In a monitor's column, two coiled strip springs balance the screen and ride up and down with it over 130 mm. Each coil needs a core to turn on. The cores sit side by side on one fixed 6 mm steel pin, between steel cheeks 55 mm apart. The strip is 22 mm wide and 0.51 mm thick in all, would coil to 15.5 mm inside if left free, and pulls with 39 N. With the screen up, four turns lie on the core, and a steel wall runs past 11.2 mm from the pin's axis. Friction should be low and steady, without grease, in a dry office. There are two in each monitor, 120,000 a year.

The strip must grip its core, so the core has to be larger than 15.5 mm. Four turns add 2.04 mm to the radius, and at 17 mm across the coil stays 0.66 mm clear of the wall. Two cores 27 mm long leave 1 mm in all between the cheeks, and each is wider than its strip. Acetal runs dry on steel, and the pressure is low: even if only 5 mm of the bore touches, 39 N over 6 x 5 mm is 1.3 MPa. A solid core would sink as it cools, so I mould a 1.8 mm rim and a thin hub, joined by a 2 mm web in the middle. The mould parts at that web and both halves are alike. Draft opens the bore from about 6.2 mm in the middle to 6.4 mm at its ends, which is the running play.

CAD program (FreeCAD, mm):

```python
"""Spool."""

import math

import FreeCAD as App
import Part
from FreeCAD import Vector

DRAFT = 1
SPOOL_D = 17
SPOOL_L = 27


def narrowed(d, length, draft):
    """Radius of a round boss or hole of diameter d after narrowing over length."""
    return d / 2 - length * math.tan(math.radians(draft))


top = SPOOL_L / 2

# Upper half, drawn as (radius, z)
profile = [
    (narrowed(6.4, top, 0.5), 0),
    (SPOOL_D / 2, 0),
    (narrowed(SPOOL_D, top, 0.5), top),
    ((SPOOL_D - 3.6) / 2, top),
    (narrowed(SPOOL_D - 3.6, top - 1, DRAFT), 1),
    (9.2 / 2, 1),
    (narrowed(9.2, top - 1, DRAFT), top),
    (6.4 / 2, top),
]
wire = Part.makePolygon([Vector(r, 0, z) for r, z in profile + profile[:1]])
spool = Part.Face(wire).revolve(Vector(0, 0, 0), Vector(0, 0, 1), 360)
spool = spool.fuse(spool.mirror(Vector(0, 0, 0), Vector(0, 0, 1))).removeSplitter()

result = spool
Part.show(result)
```
